The battery box on our picking cart has a removable end door, and the door's screws need something to bite into on each side of the opening.

The box is 2 mm mild steel, 270 mm wide outside, and gets welded and powder coated. Two batteries and a pad fill all 266 mm of its inside width, and they slide out through this opening. The door reaches 147 mm to each side of the box's middle and from 70 to 251 mm above the floor. Its M5 × 12 screws pass 2 mm of door at 141 mm from the middle, 100 and 220 mm above the floor.

Take 21 kg of battery pushing on the door at 2 g. The door comes off at every battery change. Twenty pieces a year.

Nothing may stand inside the opening, since batteries and pad fill it. So the thread carrier goes outside the wall, where the door's screws already point.

A 12 mm square bar fits exactly between the wall at 135 mm and the door's edge at 147, and puts the screws on its centre line. It is sawn from mild steel bar, which welds to the box and is coated with it. The threaded holes are plugged for the coating, since powder in them would jam the screws.

The batteries push with 21 × 9.81 × 2 = 412 N, about 103 N on each of four screws. Strength is no issue, but wear is, because the door is opened often. The M5 holes are tapped right through, so each screw has 10 mm of thread, twice its diameter. A lip folded out from the 2 mm wall would give only two and a half turns.

The bar runs from 80 to 240 mm above the floor, 20 mm past each screw.

The model, in build123d:

```python
"""Door bar. Welded to the outside of the battery box's wall.

z is the height above the floor; x and y start at the bar's centre line, 141 from the box's middle, and the door lies toward +y.
"""

from collections import defaultdict, namedtuple
from build123d import *

DOOR_BAR, DOOR_BAR_Z, DOOR_SCREWS_Z = 12, (80, 240), (100, 220)  # the battery box's far end is a door
TAP_DRILL = {2: 1.6, 2.5: 2.05, 3: 2.5, 4: 3.3, 5: 4.2, 6: 5, 8: 6.8, 10: 8.5}
ON = (Align.CENTER, Align.CENTER, Align.MIN)
Bore = namedtuple("Bore", "at along d depth thread sink reamed fine", defaults=(0, 0, False, 0))


def drill(holes):
    """Cuts holes into the part being built; threads are plain, at their major diameter."""
    alike = defaultdict(list)
    for hole in holes:
        alike[hole[2:6]].append(Plane(origin=hole.at, z_dir=hole.along))
    for (d, depth, thread, sink), mouths in alike.items():
        with Locations(*mouths):
            Cylinder(d / 2, thread or depth, align=ON, mode=Mode.SUBTRACT)
            if 0 < thread < depth:
                Cylinder(TAP_DRILL[d] / 2, depth, align=ON, mode=Mode.SUBTRACT)
            if sink:
                Cone(sink / 2, d / 2, (sink - d) / 2, align=ON, mode=Mode.SUBTRACT)


def block(x0, x1, y0, y1, z0, z1, mode=Mode.ADD):
    with Locations((x0, y0, z0)):
        Box(x1 - x0, y1 - y0, z1 - z0, align=Align.MIN, mode=mode)


DOOR_THREADS = [Bore((0, DOOR_BAR / 2, z), (0, -1, 0), 5, DOOR_BAR, DOOR_BAR) for z in DOOR_SCREWS_Z]

with BuildPart() as bar:
    block(-DOOR_BAR / 2, DOOR_BAR / 2, -DOOR_BAR / 2, DOOR_BAR / 2, *DOOR_BAR_Z)
    drill(DOOR_THREADS)

result = bar.part
```
